A robot arm's elbow has a strain wave reducer driven by a crossing worm. This part holds both and ends the upper arm. Depths in mm are from the output face, along the elbow's axis.

- Output bearing: 36 x 8, flush with the face; retainer with four M2.5 screws on radius 21.5.
- Worm wheel: 22 across, at 22.5.
- Reducer's fixed ring: 60 across, seated at 34.5, with M3 holes every 30° on radius 27.
- Cap: 60 mm spigot, closing at 54; three M2.5 threads in its side at 50.7.
- Worm: axis square to the elbow's, offset 15, at depth 22.5. Along it from the elbow: bearing 13 x 5 from 10 to 15 on the far side, 16 x 5 from 28 to 33 on the motor side.
- Motor mount: 38 across, from 33 outward, three M4 threads at 40.5. The arm's sleeve, 45 across, starts at 47.
- Peak torque 40 N m; outdoors; 40 yearly.

The mesh depends on the 15 mm offset between two crossing axes. I therefore bore every seat in one milled block instead of joining a drum and a neck.

The drum is 62 mm across, as slim as the 60 mm ring allows. That leaves a wall of only 1 mm round ring and cap, so the material is 7075. Nine M3 screws hold the ring; the three places over the worm stay empty. At 40 N m each screw's share is 40/0.027/9 = 165 N.

Both worm bearings are bored in one line from the neck, so the worm goes in from there, together with its motor. The case round the worm runs out of the drum into this neck, which is 44.4 mm across and ends at 47 mm, where the arm's sleeve begins. Three countersunk M4 holes hold the motor mount in its 38 mm bore.

A pocket beside the wheel, on the side away from the worm, gives the grease room.

The part in CadQuery (millimetres):

```python
"""Elbow housing."""

import math
import cadquery as cq


def ring(radius, angles):
    """Points on a bolt circle about Z."""
    return [(radius * math.cos(math.radians(a)), radius * math.sin(math.radians(a))) for a in angles]


PITCH = {2.5: 0.45, 3: 0.5}
CLEAR = {2.5: 2.9, 4: 4.5}

# worm stage: bearings are (bore, outside diameter, width)
WORM_M, WORM_D, WORM_TEETH = 0.8, 10, 25
TIP, TIP_AT = (4, 13, 5), 10
NECK, MOUNT_AT = (8, 16, 5), 33

# elbow
DRUM, LENGTH, RIB = 62, 54, 140
BEARING, BOLT_R = (20, 36, 8), 21.5
OD, PD = 60, 43.2  # size 17

MESH_Z = 22.5
SPLINE_Z = 34.5
GENERATOR_BORE = 18
RIB_H = 1.5
RETAINER_ANGLES, CAP_ANGLES = range(45, 360, 90), (30, 150, 270)
ARM_SPLINE = (0, *range(120, 360, 30))
NECK_D = 45
NECK_END = 47
SLEEVE_SPIGOT = 38
NECK_SCREWS = (90, 210, 330)
NECK_SCREW_AT = 40.5


def tapped(m, depth):
    """A blind thread at its major diameter, drilled three pitches deeper, running down from the origin."""
    pitch = PITCH[m]
    core, low = (m - pitch) / 2, -depth - 3 * pitch
    return (
        cq.Workplane("XZ")
        .polyline([(0, 0), (m / 2, 0), (m / 2, -depth), (core, -depth), (core, low), (0, low - 0.6 * core)])
        .close()
        .revolve(360, (0, 0, 0), (0, 1, 0))
        .val()
    )


offset = (WORM_D + WORM_M * WORM_TEETH) / 2

# drum and rib
rib = ring(DRUM / 2 - 1, (RIB + 14, RIB - 14)) + ring(DRUM / 2 + RIB_H, (RIB - 3, RIB + 3))
housing = cq.Workplane("XY").circle(DRUM / 2).extrude(LENGTH)
housing = housing.union(cq.Workplane("XY").polyline(rib).close().extrude(NECK_D))

# the worm's case runs out of the drum into the neck
edge = offset + NECK_D / 2
corners = [
    (0, -DRUM / 2 + 2),
    (DRUM / 2 - 4, -12),
    (edge, 14),
    (edge, DRUM / 2 + 1),
    (-12, DRUM / 2 + 1),
    (-24, 16),
]
case = (
    cq.Sketch()
    .polygon(corners + corners[:1])
    .vertices(cq.selectors.NearestToPointSelector((edge, 14, 0)))
    .fillet(20)
    .reset()
    .vertices(cq.selectors.NearestToPointSelector((-12, DRUM / 2 + 1, 0)))
    .fillet(4)
    .reset()
)
housing = housing.union(cq.Workplane("XY").placeSketch(case).extrude(NECK_D))
neck_r = NECK_D / 2 - 0.3
housing = housing.union(
    cq.Workplane("XZ", origin=(offset, NECK_END, MESH_Z)).circle(neck_r).extrude(NECK_END - 20)
)

# seats for the output bearing and the circular spline
bearing_r, spline_r = BEARING[1] / 2, OD / 2
room_r, generator_r = (PD + 1) / 2, (GENERATOR_BORE + 7) / 2
drum_bore = (
    cq.Workplane("XZ")
    .polyline([
        (0, 0),
        (bearing_r + 0.4, 0),
        (bearing_r, 0.4),
        (bearing_r, BEARING[2]),
        (bearing_r - 2, BEARING[2]),
        (bearing_r - 2, 12.5),
        (generator_r, 12.5),
        (generator_r, SPLINE_Z - 1),
        (room_r, SPLINE_Z - 1),
        (room_r, SPLINE_Z),
        (spline_r, SPLINE_Z),
        (spline_r, LENGTH - 0.4),
        (spline_r + 0.4, LENGTH),
        (0, LENGTH),
    ])
    .close()
    .revolve(360, (0, 0, 0), (0, 1, 0))
)
housing = housing.cut(drum_bore)

half_chord = math.sqrt((PD / 2) ** 2 - 5**2)
grease_room = (
    cq.Workplane("XY", origin=(0, 0, SPLINE_Z))
    .moveTo(5, -half_chord)
    .threePointArc((-PD / 2, 0), (5, half_chord))
    .close()
    .extrude(-23.5)
    .edges("|Z")
    .fillet(5.5)
)
housing = housing.cut(grease_room)

# the sleeve's spigot, the neck bearing's seat, the room for the thread, whose cone leads
# the tip bearing in, and that bearing's seat, in one line
sleeve_r, seat_r = SLEEVE_SPIGOT / 2, NECK[1] / 2
thread_r, tip_r = (TIP[1] + 1) / 2, (TIP[1] - 0.01) / 2
neck_at, tip_end = MOUNT_AT - NECK[2], TIP_AT + TIP[2]
cone_at = -TIP_AT + 0.3
relief_r = (TIP[1] - 2) / 2  # for the claws of a puller
worm_bore = (
    cq.Workplane("XY", origin=(offset, 0, MESH_Z))
    .polyline([
        (0, NECK_END),
        (sleeve_r + 0.4, NECK_END),
        (sleeve_r, NECK_END - 0.4),
        (sleeve_r, MOUNT_AT),
        (seat_r + 0.3, MOUNT_AT),
        (seat_r, MOUNT_AT - 0.3),
        (seat_r, neck_at),
        (thread_r, neck_at),
        (thread_r, cone_at),
        (tip_r, cone_at - 0.6 * (thread_r - tip_r)),
        (tip_r, -tip_end),
        (relief_r, -tip_end),
        (relief_r, -tip_end - 1),
        (0, -tip_end - 1),
    ])
    .close()
    .revolve(360, (0, 0, 0), (0, 1, 0))
)
housing = housing.cut(worm_bore)

# threads for the bearing's retainer and the circular spline
retainer_thread = tapped(2.5, 5.5)
housing = housing.cut(
    cq.Workplane("YX")
    .pushPoints(ring(BOLT_R, RETAINER_ANGLES))
    .eachpoint(lambda loc: retainer_thread.moved(loc), True)
)
spline_thread = tapped(3, 4.5)
housing = housing.cut(
    cq.Workplane("XY", origin=(0, 0, SPLINE_Z))
    .pushPoints(ring(OD / 2 - 3, ARM_SPLINE))
    .eachpoint(lambda loc: spline_thread.moved(loc), True)
)

# screw holes for the cap
cap_hole = (
    cq.Workplane("YZ", origin=(DRUM / 2, 0, LENGTH - 3.3))
    .circle(CLEAR[2.5] / 2)
    .extrude(-3.5)
)
for angle in CAP_ANGLES:
    housing = housing.cut(cap_hole.rotate((0, 0, 0), (0, 0, 1), angle))

# countersunk screw holes round the neck
screw_r, sink_r = CLEAR[4] / 2, 9 / 2
neck_hole = (
    cq.Workplane("XY", origin=(offset, NECK_SCREW_AT, MESH_Z))
    .polyline([
        (neck_r + 0.3, 0),
        (neck_r + 0.3, sink_r),
        (neck_r, sink_r),
        (neck_r - (sink_r - screw_r), screw_r),
        (neck_r - 4, screw_r),
        (neck_r - 4, 0),
    ])
    .close()
    .revolve(360, (0, 0, 0), (1, 0, 0))
)
for angle in NECK_SCREWS:
    housing = housing.cut(neck_hole.rotate((offset, 0, MESH_Z), (offset, 1, MESH_Z), angle))

result = housing
```
